A tray that tosses small parts needs a front end. This part closes it, clamps the tray's floor and holds a side wall on one flank and the purge flap's lug on the other.

Datum: x from the feeder's front, y from the centre line, z from the bench.
- It stands on a carrier plate at z = 181.85, which has M4 threads at (28, ±75) and (56, ±122). The carrier starts at x = 15 and is 260 wide.
- The floor sheet is 4 thick and 240 wide, lies on the carrier and starts at x = 75.
- The picking area starts at x = 92.5.
- A side wall lies against one flank, y = 120 or -120 depending on the feeder, from x = 74 rearward, with M4 screws at x = 83, z = 195 and 214. Its top is at z = 224.
- Against the other flank lies a lug for the purge flap's pivot, from x = 74.5 to 92.5. An M4 screw at z = 214 and the M4 post of the flap's spring at z = 195 hold it, both at x = 83.
- Motion: ±5 mm, up to 67 m/s².
- Mass: 0.75 kg at most, to keep the tray balanced over its coils.
- Hands and parts touch it.
- 200 a year.

Mass decides this part. A solid aluminium block of this outline would weigh about 2.2 kg. Milled out from below, with 5 mm outer walls and a 3 mm roof, it comes to about 0.6 kg and still looks closed from above.

Metal stays where screws pass: a lug at each front screw, and the full depth at the outer two. The four heads sit in 4 mm counterbores in the top.

Both flanks step in to y = ±120 from x = 66, so the side wall and the lug's plate lie within the carrier's width. The metal there is thick enough for M4 threads 8 mm deep.

A step under the rear edge presses the floor sheet onto the carrier, so that the sheet needs no screws at this end. It is 3.9 ±0.05 mm high. At 4 mm, just the sheet's thickness, it would touch the sheet without pressing it, and a thinner sheet would rattle. The floor's designer is asked to hold the sheet to between 4.0 and 4.1 mm, so that it is always 0.05 to 0.25 mm thicker than the step is high.

It is 6061-T6, milled in two set-ups and anodised. The mill needs an indexing axis, so that the first set-up also reaches the threads in both flanks. The second set-up rounds the top edge by 2 mm for hands, except toward the parts.

The round ends at x = 66, where the flanks step in. Alone, it would leave sharp the top edges of both flank steps and their upright corners at (66, ±130). Hands reach these and the edge toward the parts, so all of them have a 0.5 mm chamfer.

CAD program (build123d, mm):

```python
"""Tray front."""

from functools import cache
from build123d import *

CUT = Mode.SUBTRACT
DOWN = (0, 0, -1)
BOTH = (-1, 1)
PLATE_6 = 6.35
PITCH = {3: 0.5, 4: 0.7, 5: 0.8, 6: 1, 8: 1.25, 10: 1.5, 12: 1.5, 16: 1.5, 19: 1, 20: 1.5, 22: 1, 32: 1.5}
CLEAR = {3: 3.4, 4: 4.5, 5: 5.5, 6: 6.6, 8: 9, 10: 11}
COUNTERBORE = {3: 6.5, 4: 8, 5: 10, 6: 11, 8: 15, 10: 18}
FEEDER_LENGTH = 505
FEEDER_X = FEEDER_LENGTH / 2
CARRIER_Z, CARRIER_X, CARRIER_HALF, TRAY_CORNER, FLOOR_T, RIM_Z = 175.5, 15, 130, 12, 4, 224
CARRIER_TOP = CARRIER_Z + PLATE_6
FLOOR_TOP = CARRIER_TOP + FLOOR_T
TRAY_LENGTH, TRAY_HALF, FLOOR_FRONT, REAR_BAR = 320, 120, 75, (19.05, 38.1)
TRAY_FRONT = FEEDER_X - TRAY_LENGTH / 2
FRONT_BLOCK_SCREWS = [(x, k * y) for x, y in ((28, 75), (56, 122)) for k in BOTH]
FRONT_BLOCK_BLEND, FRONT_BLOCK_EDGE, FRONT_BLOCK_SEAT = 2, 0.5, 4
FRONT_BLOCK_GRIP = 0.1  # its step is so much lower than the floor is thick
FRONT_BLOCK_WALL, FRONT_BLOCK_ROOF, FRONT_BLOCK_CORNER = 5, 3, 6.5  # it is hollow, to keep the tray balanced
WALL_SCREW_Z, WALL_SCREW_OUT = (195, 214), REAR_BAR[0] / 2


def level(z):
    return Plane.XY.offset(z)


def at_z(points, z):
    return [(x, y, z) for x, y in points]


def block(xs, ys, zs, r=0, mode=Mode.ADD):
    """An extruded rectangle between two x, two y and two z, with upright corners of radius r."""
    size = [abs(b - a) for a, b in (xs, ys, zs)]
    box = Solid.make_box(*size, Plane((min(xs), min(ys), min(zs))))
    add(box.fillet(r, box.edges().filter_by(Axis.Z)) if r else box, mode=mode)


def bosses(d, points, way, length, mode=Mode.ADD):
    add([Solid.make_cylinder(d / 2, length, Plane(p, z_dir=way)) for p in points], mode=mode)


def holes(d, points, into, depth):
    bosses(d, points, into, depth, CUT)


def tapped(m, points, into, depth):
    """Blind threads, with the tap drill three pitches deeper."""
    holes(m, points, into, depth)
    holes(round(m - PITCH[m], 1), points, into, depth + 3 * PITCH[m])


def counterbored(m, points, into, depth, head):
    holes(CLEAR[m], points, into, depth)
    holes(COUNTERBORE[m], points, into, head)


def rounded(points, r):
    """A polygon with rounded corners, for a sketch."""
    face = Face(Wire.make_polygon([(*p, 0) for p in points]))
    face = face if face.normal_at().Z > 0 else -face
    return face.fillet_2d(r, face.vertices()) if r else face


def wall_screws(x, y):
    return [(x, y, z) for z in WALL_SCREW_Z]


@cache
def make_tray_front():
    (lug_x, lug_y), (corner_x, _) = FRONT_BLOCK_SCREWS[1::2]
    x0, x1, y = CARRIER_X + FRONT_BLOCK_WALL, TRAY_FRONT - FRONT_BLOCK_WALL, CARRIER_HALF - FRONT_BLOCK_WALL
    half = [(x0, lug_y - 8), (lug_x + 7, lug_y - 8), (lug_x + 7, lug_y + 8), (x0, lug_y + 8), (x0, y), (corner_x - 9, y), (corner_x - 9, TRAY_HALF - 12), (x1, TRAY_HALF - 12)]
    with BuildPart() as front:
        block((CARRIER_X, TRAY_FRONT), (-CARRIER_HALF, CARRIER_HALF), (CARRIER_TOP, RIM_Z))
        fillet(front.edges().filter_by(Axis.Z).group_by(Axis.X)[0], TRAY_CORNER)
        fillet(front.faces().sort_by(Axis.Z)[-1].edges().sort_by(Axis.X)[:-1], FRONT_BLOCK_BLEND)
        for k in BOTH:
            block((66, 120), (k * TRAY_HALF, k * 150), (CARRIER_TOP, RIM_Z), r=7.2, mode=CUT)
            tapped(4, wall_screws(TRAY_FRONT - WALL_SCREW_OUT, k * TRAY_HALF), (0, -k, 0), 8)
        # The edges that the round leaves sharp: on top from the flank steps rearward, and the steps' upright corners
        sharp = [e for e in front.edges() if e.center().X > 65 and (e.center().Z > RIM_Z - 1 or abs(e.center().Y) > CARRIER_HALF - 1)]
        chamfer(sharp, FRONT_BLOCK_EDGE)
        block((FLOOR_FRONT - 0.5, 120), (-150, 150), (CARRIER_TOP, FLOOR_TOP - FRONT_BLOCK_GRIP), mode=CUT)  # clamps the floor
        with BuildSketch(level(CARRIER_TOP)):
            add(rounded(half + [(u, -v) for u, v in half[::-1]], FRONT_BLOCK_CORNER))
        extrude(amount=RIM_Z - FRONT_BLOCK_ROOF - CARRIER_TOP, mode=CUT)
        counterbored(4, at_z(FRONT_BLOCK_SCREWS, RIM_Z), DOWN, RIM_Z - CARRIER_TOP, FRONT_BLOCK_SEAT)
    return front.part


result = make_tray_front()
```
